When no beam line is attached, a vacuum chamber's KF50 port needs a cover that users take off by hand.

- Datum: the outer face of the port's centring ring, against which the cover rests. The ring's lip stands 2 proud of that face and is 52 across.
- An FKM O-ring, 55 inside with a 5 mm cord, lies round the centring ring. It is squeezed to 3.9 between the port's flange and the cover.
- A hinged clamp of two halves holds both flanges. Its groove has flanks at 15° to the faces, and they must bear on the cover where it is 3 thick at a diameter of 75. The groove's root is 79.5 across and the clamp's opening 54.
- Air presses with 0.1 N/mm² over a circle of about 60, or 280 N.
- The chamber must reach 1e-8 mbar with this joint and is baked at 120 °C.
- 50 a year.

The clamp decides the outside. The rim is 75 across and 3 thick, and from there the back rises at 15° to match the clamp's flanks, so closing the clamp draws the cover onto the O-ring. At a diameter of 50.8 the slope ends in a flat back, which sits inside the clamp's 54 opening.

On the sealing side a recess 52.2 wide and 2.5 deep takes the centring ring's lip. It has 0.1 of play a side, so the cover drops on by hand yet stays centred. The 0.5 to spare in depth makes the face, not the recess floor, rest on the ring, and this fixes the O-ring's squeeze.

The thickness is 6.2 at the middle, less the recess: 3.7. As a plate resting on the O-ring it sees 1.24 × 0.1 × 30²/3.7² = 8 MPa from the air, which is little for steel.

All of these surfaces are round, so it is turned from 304L bar in one piece, with no weld or hole to leak.

The part in OpenSCAD (millimetres):

```openscad
// Beam port blank. KF50, with its sealing face on z = 0.

$fn = 96;

kf_d = 75;
kf_rim = 3;
kf_taper = 15;
kf_recess_d = 52.2;
kf_recess_depth = 2.5;
stub_d = 50.8;
eps = 0.01;

// How thick a KF flange is at that diameter.
function kf_back(diameter) = kf_rim + (kf_d - diameter) / 2 * tan(kf_taper);

module blank() {
    difference() {
        rotate_extrude()
            polygon([
                [0, 0],
                [kf_d / 2, 0],
                [kf_d / 2, kf_rim],
                [stub_d / 2, kf_back(stub_d)],
                [0, kf_back(stub_d)]
            ]);
        translate([0, 0, -eps])
            cylinder(h = kf_recess_depth + eps, d = kf_recess_d);
    }
}

blank();
```
